Refrigerant boiling in this part cools a centrifuge's bowl, and the vapour returns through it to the compressor. Positions (x, y, z) are from the rotor's axis and the bowl's inner floor.

- Bowl: 309.8 mm outside, wall straight from z 20 to 159.
- Inlet socket: 6.4 mm bore, 8 deep, mouth at (205, −35, 148), facing the bowl.
- Compressor socket: 6.45 mm bore, 8 deep, mouth at (251, 48, 75), facing up. The compressor rocks on rubber.
- A guard of 173 mm inner radius surrounds the bowl. It is open on the +x side at y −35 above z 133, and at y 48 above z 119.
- Foam fills the guard and can't be opened for repair.
- Outside the guard the line gets lagging 9 mm thick.
- The cabinet's deck is at z 163.
- R134a, up to 18 bar.
- 600 a year.

A leak inside the foam would scrap the chamber, so coil and suction line are one bent tube, with both brazed joints outside the guard. Copper conducts well, bends cold, and can be soldered to the bowl. The tube is 6.35 x 0.8 mm; at 18 bar its wall sees 1.8 x 4.75 / 1.6 = 5.3 MPa.

Five turns at 22 mm pitch cover the wall from z 38 to 148, about 5 m of tube. Their centre line has a radius of 158.1 mm, which lays the tube against the bowl.

Refrigerant enters at the top and leaves at the bottom. The tube then rises just outside the turns, 0.8 mm clear of them, and crosses the guard at about z 132, in the bend that levels it out at z 134.

Before the compressor it makes a flat U with two 110 mm legs. These bend when the compressor rocks and spare the joints. The tight bends have a 20 mm radius, three diameters, so the tube keeps its bore.

The part in build123d (millimetres):

```python
"""Evaporator. Its z starts 140 below the bowl's inner floor."""

from build123d import *

X, Y, Z = Vector(1, 0, 0), Vector(0, 1, 0), Vector(0, 0, 1)
BOWL_R = 154
BOWL_T = 0.91
PIPE_D = 6.35
PIPE_WALL = 0.8
PIPE_BEND = 20
SOCKET = 8
COIL_R, COIL_Z, COIL_TURNS, COIL_PITCH = BOWL_R + BOWL_T + 3.2, 178, 5, 22
SUCTION_TOP = 274
STUB_Z = 215
SUCTION = (251, 48)
SUCTION_LOOP = 110
REDUCER_X = 205
REDUCER_Y = -35


def bent(start, heading, toward, moves, d, wall=None):
    """Rod or tube through the bender's moves: ("FEED", length), ("TURN", angle), ("BEND", angle, radius[, pitch])."""
    here, lengths = Plane(start, toward, heading).location, []
    section = Face(Wire.make_circle(d / 2), [Wire.make_circle(d / 2 - wall)] if wall else [])
    for word, amount, radius, pitch in ((*move, 0, 0)[:4] for move in moves):
        rise = pitch * amount / 360
        if word == "FEED":
            lengths.append(here * Solid.extrude(section, Z * amount))
        elif pitch:
            turn = Solid.sweep(section, Plane(X * radius, -X, Y * pitch) * Edge.make_helix(abs(pitch), abs(pitch), radius, lefthand=pitch < 0), is_frenet=True)
            lengths += [here * Pos(0, k * pitch, 0) * turn for k in range(amount // 360)]
        elif radius:
            lengths.append(here * Solid.revolve(section, amount, Axis(X * radius, Y)))
        here = here * {"FEED": Pos(0, 0, amount), "TURN": Rot(0, 0, amount), "BEND": Pos(radius, rise, 0) * Rot(0, amount, 0) * Pos(-radius, 0, 0)}[word]
    walls = [face for length in lengths for face in length.faces() if face.area > 1.01 * section.area]
    return Solid(Shell([Plane(start, toward, heading) * section, *walls, here * section])).fix()


SUCTION_LINE = [("BEND", 90, PIPE_BEND), ("FEED", SUCTION_LOOP), ("TURN", 90), ("BEND", 180, PIPE_BEND), ("FEED", SUCTION_LOOP), ("TURN", 180), ("BEND", 90, PIPE_BEND)]
EVAPORATOR = ((*SUCTION, STUB_Z - SOCKET), Z, Y,
              [("FEED", SUCTION_TOP - PIPE_BEND - STUB_Z + SOCKET), *SUCTION_LINE, ("FEED", SUCTION[0] - COIL_R - 4 * PIPE_BEND), ("TURN", 90), ("BEND", 90, PIPE_BEND),
               ("FEED", SUCTION_TOP - COIL_Z - 2 * PIPE_BEND), ("TURN", 90), ("BEND", 90, PIPE_BEND), ("FEED", SUCTION[1] - PIPE_BEND), ("TURN", 90),
               ("BEND", 360 * COIL_TURNS, COIL_R, -COIL_PITCH), ("FEED", -REDUCER_Y - PIPE_BEND), ("TURN", 180), ("BEND", 90, PIPE_BEND), ("FEED", REDUCER_X + SOCKET - COIL_R - PIPE_BEND)], PIPE_D, PIPE_WALL)

result = bent(*EVAPORATOR)
```
